A collector opens the drawer of a 1:12 dollhouse bedside table by lifting a tiny hanging handle with a fingernail. Design that handle.

Datum: midway between two posts, on the axis of their cross holes. The posts are slipped on from the sides and then fixed.
- The posts have ball heads 1.9 mm in diameter, centred 4.3 mm to either side. A 0.8 mm hole runs right through each along the common axis.
- A decorative plate lies 0.75 mm behind the axis and reaches 3.2 mm below it. The handle should rest against this plate and not swing past it.
- The handle turns freely, lifts at least 80 degrees and falls back by its own weight. It must stay between the posts with no other piece to hold it.
- Room: 5 mm below the axis.
- Load: 5 N straight out at its middle, with the handle lifted.
- 5,000 a year, indoors, handled with bare fingers.

One piece of brass C260 wire makes the whole handle: a bow with its ends turned outward on a single axis. It is bent on a former, then tumbled, polished and lacquered.

The wire is 0.7 mm, which turns freely in the 0.8 mm holes. At 5 N each post takes 2.5 N, about 3.4 mm from the middle of the bow: 8.5 / 0.034 mm³ = 250 MPa. That calls for work-hardened wire, and a pull test should prove it. Wire of 0.6 mm would see about 400 MPa.

The ends are 10 mm apart over their tips, so they stay inside the ball heads. Shoulders bent at 0.8 mm radius sit just inside the posts and keep the handle centred.

The bow has a 2.5 mm radius, and the middle of its wire hangs 3.2 mm below the axis, level with the plate's lower point. Hanging plumb, it leaves 0.4 mm between wire and plate.

The part in CadQuery (millimetres):

```python
"""Bail."""

from math import cos, radians, sin
import cadquery as cq

WIRE, BAIL_HALF, BOW_R, SHOULDER_R, FLANK, BOW_ANGLE = 0.7, 5, 2.5, 0.8, 0.8, 75
BAIL_END = BAIL_HALF - (BOW_R + SHOULDER_R) * sin(radians(BOW_ANGLE)) - FLANK * cos(radians(BOW_ANGLE))

shoulder_x = SHOULDER_R * sin(radians(BOW_ANGLE))
shoulder_y = SHOULDER_R * (1 - cos(radians(BOW_ANGLE)))

path = (
    cq.Workplane("XY")
    .moveTo(-BAIL_HALF, 0)
    .lineTo(BAIL_END - BAIL_HALF, 0)
    .tangentArcPoint((shoulder_x, -shoulder_y))
    .polarLine(FLANK, -BOW_ANGLE)
    .tangentArcPoint((2 * BOW_R * sin(radians(BOW_ANGLE)), 0))
    .polarLine(FLANK, BOW_ANGLE)
    .tangentArcPoint((shoulder_x, shoulder_y))
    .lineTo(BAIL_HALF, 0)
    .wire()
)

result = cq.Workplane("YZ", origin=(-BAIL_HALF, 0, 0)).circle(WIRE / 2).sweep(path)
```
